Background: a camera head is turned by a stepper that drives a worm through a small coupling. This part joins the stepper to the worm's gear case. Distances are from the case's flat face, along the worm's axis.

Requirements:

- The worm runs in a 19 mm bore. Its outer bearing, with a shim on it, ends 14.2 mm inside the face and must be held in place against the worm's thrust, up to 330 N toward the motor.
- The coupling is 12 mm in diameter. Its motor-side hub begins 3.1 mm inside the face and is 5 mm long; the shaft must fill it.
- The stepper is 42 mm square, with a 22 mm pilot 2 mm high, a shaft 24 mm long and M3 threads 4.5 mm deep on a 31 mm square.
- The case offers two M4 threads on one side of the worm's axis, 26 and 36 mm from it.
- The motor gives 0.45 N m, weighs 280 g and sees 7 g.
- Some splashes get in around it.
- 200 a year.

Three things have to share one axis: bearing bore, coupling and motor. I mill them into one piece of 6061, so no fit is lost between parts. A spigot of 18.98 mm slides 14.2 mm into the worm's bore. It centres the mount and holds the bearing through its shim. A 16 mm bore leaves 2 mm round the coupling, and a 22.04 mm counterbore takes the motor's pilot.

The body is 20.5 mm thick. That puts the tip of the 24 mm shaft 3.5 mm inside the case's face, so it fills the coupling's hub.

The case hides the motor's screws, so the motor is fixed first, with M3 screws from the case's side. A tail then reaches past the motor's edge to the two M4 threads, whose heads stay clear of it. Two screws are enough. The motor's 0.45 N m at about 31 mm is only 15 N, and the spigot takes the side load. The worm's thrust asks more: 330 N on the axis pries the mount about the tail's tip, 47 mm away, with 15.5 N m, and the motor at 7 g adds 0.8 N m. The screws, 11 and 21 mm from the tip, hold that with 510 N each; an M4 tightened to 2 N m gives about 2500 N. Anodising protects it.

The model, in CadQuery:

```python
"""Motor mount. z runs along the worm's axis, from the worm's middle toward the motor; the case's flat face is at z = 35. The motor is screwed to it from the case's side; its spigot then enters the worm's bore and shuts the bearings in."""

import cadquery as cq

CLEAR = {3: 3.4, 4: 4.5, 5: 5.5, 6: 6.6, 8: 8.4}
B698 = (8, 19, 6)
MODULE = 0.8
TEETH = 60
WORM_D = 14
WORM_Y = (WORM_D + MODULE * TEETH) / 2
CASE_R = 35
STEPPER_PILOT = 22
STEPPER_HOLES = 31
STEPPER_W = 42
STEPPER_SHAFT = (5, 24)
WORM_BEARINGS = (-20.5, 14.5)
WORM_SHIM = 0.3
COUPLING_HUB = 5
COUPLING_Z = WORM_BEARINGS[1] + B698[2] + 1
WORM_END = COUPLING_Z + COUPLING_HUB
MOTOR_Z, MOUNT_SPIGOT_Z, MOUNT_BORE, MOUNT_TAIL = WORM_END + COUPLING_HUB + STEPPER_SHAFT[1], WORM_BEARINGS[1] + B698[2] + WORM_SHIM, 16, (47, 16)
MOUNT_SCREWS, MOUNT_GRIP, STEPPER_GRIP, COUNTERBORE = [(y - WORM_Y, 0) for y in (-5, 5)], 12, 16, {3: 6, 4: 8}


def mount_body():
    half, (tail, tip) = STEPPER_W / 2, MOUNT_TAIL
    return (
        cq.Workplane("XY", origin=(0, 0, CASE_R))
        .polyline([(half, -half), (half, half), (-half, half), (-tail, tip / 2), (-tail, -tip / 2), (-half, -half)])
        .close()
        .extrude(MOTOR_Z - CASE_R)
        .edges("|Z and >X")
        .chamfer(3.5)
    )


spigot_r = B698[1] / 2 - 0.01
spigot = (
    cq.Workplane("XZ")
    .polyline([(0, MOUNT_SPIGOT_Z), (spigot_r - 0.3, MOUNT_SPIGOT_Z), (spigot_r, MOUNT_SPIGOT_Z + 0.3), (spigot_r, CASE_R), (0, CASE_R)])
    .close()
    .revolve(360, (0, 0, 0), (0, 1, 0))
)

result = (
    mount_body()
    .union(spigot)
    .faces(">Z")
    .workplane(origin=(0, 0, 0))
    .pushPoints([(0, 0)])
    .cboreHole(MOUNT_BORE, STEPPER_PILOT + 0.04, 2.5)
    .faces(">Z")
    .edges("%CIRCLE")
    .chamfer(0.3)
    .faces(">Z")
    .workplane(origin=(0, 0, 0))
    .pushPoints(MOUNT_SCREWS)
    .cboreHole(CLEAR[4], COUNTERBORE[4], MOTOR_Z - CASE_R - MOUNT_GRIP)
    .copyWorkplane(cq.Workplane(cq.Plane((0, 0, CASE_R), (1, 0, 0), (0, 0, -1))))
    .rarray(STEPPER_HOLES, STEPPER_HOLES, 2, 2)
    .cboreHole(CLEAR[3], COUNTERBORE[3], MOTOR_Z - CASE_R - STEPPER_GRIP)
)
```
